Design the housing for the upright swivel of a beach wheelchair's caster. Heights are from the underside of the lower bearing.

The lower bearing is 17 x 30 x 7 and stands at 0 to 7. The upper one is 15 x 28 x 7, at 45.5 to 52.5. The stem between them is 17 mm thick. A dust shield turns below, its rim at -1, and a cap turns above, its rim at 60.3. The cap's nose, 26 mm across, reaches down toward the upper bearing. The housing is welded to the side of a 20 mm steel leg that leans 10°. Its outside sets how far the caster stands out, so keep it slim.

With the wheel against a kerb, the upper bearing pushes sideways with about 1,400 N and the lower with 1,550 N. The lower one also carries 570 N upward. Quantity: 4,000 a year, two to a chair, for use in salt and sand.

Welding to a steel leg asks for steel, so this is S355, turned from thick tube. The weld would pull finished seats out of round. They are therefore only roughed on the lathe, and bored to 29.98 and 27.98 mm once the front frame is welded.

The outside is 34, which leaves 2 mm of wall round the lower bearing. Between the seats the bore is 26, well clear of the 17 mm stem. This makes a 2 mm shoulder above the lower bearing, which takes the rider's weight, and a 1 mm shoulder under the upper one.

The tube is 60 long. It starts 0.5 below the lower bearing and ends 7 above the upper, so the cap's nose runs inside it and sand has a longer way in. Both mouths are chamfered to lead the bearings in. The outside is powder coated with the seats masked.

The part in FreeCAD (millimetres):

```python
"""Head tube, upright along z. Here z = 0 is its lower end, 0.5 below the underside of the lower bearing, so heights are 0.5 more than in the brief."""

import FreeCAD as App
import Part
from FreeCAD import Vector

B6902 = (15, 19.2, 28, 7)
B6903 = (17, 21.2, 30, 7)
HEAD_D = 34
HEAD_BORE = 26
HEAD_L = 60
SWIVEL_LOW, SWIVEL_HIGH = 0.5, 46  # where the two bearings stand in the head tube

LOW_SEAT, HIGH_SEAT = B6903[2] / 2 - 0.01, B6902[2] / 2 - 0.01  # N7 seats for a 6903 and a 6902 bearing, bored after welding

shoulder = SWIVEL_LOW + B6903[3]

profile = Part.makePolygon([
    Vector(LOW_SEAT + 0.4, 0, 0),
    Vector(HEAD_D / 2, 0, 0),
    Vector(HEAD_D / 2, 0, HEAD_L),
    Vector(HIGH_SEAT + 0.4, 0, HEAD_L),
    Vector(HIGH_SEAT, 0, HEAD_L - 0.4),
    Vector(HIGH_SEAT, 0, SWIVEL_HIGH),
    Vector(HEAD_BORE / 2, 0, SWIVEL_HIGH),
    Vector(HEAD_BORE / 2, 0, shoulder),
    Vector(LOW_SEAT, 0, shoulder),
    Vector(LOW_SEAT, 0, 0.4),
    Vector(LOW_SEAT + 0.4, 0, 0),
])

result = Part.Face(profile).revolve(Vector(0, 0, 0), Vector(0, 0, 1), 360)
Part.show(result)
```
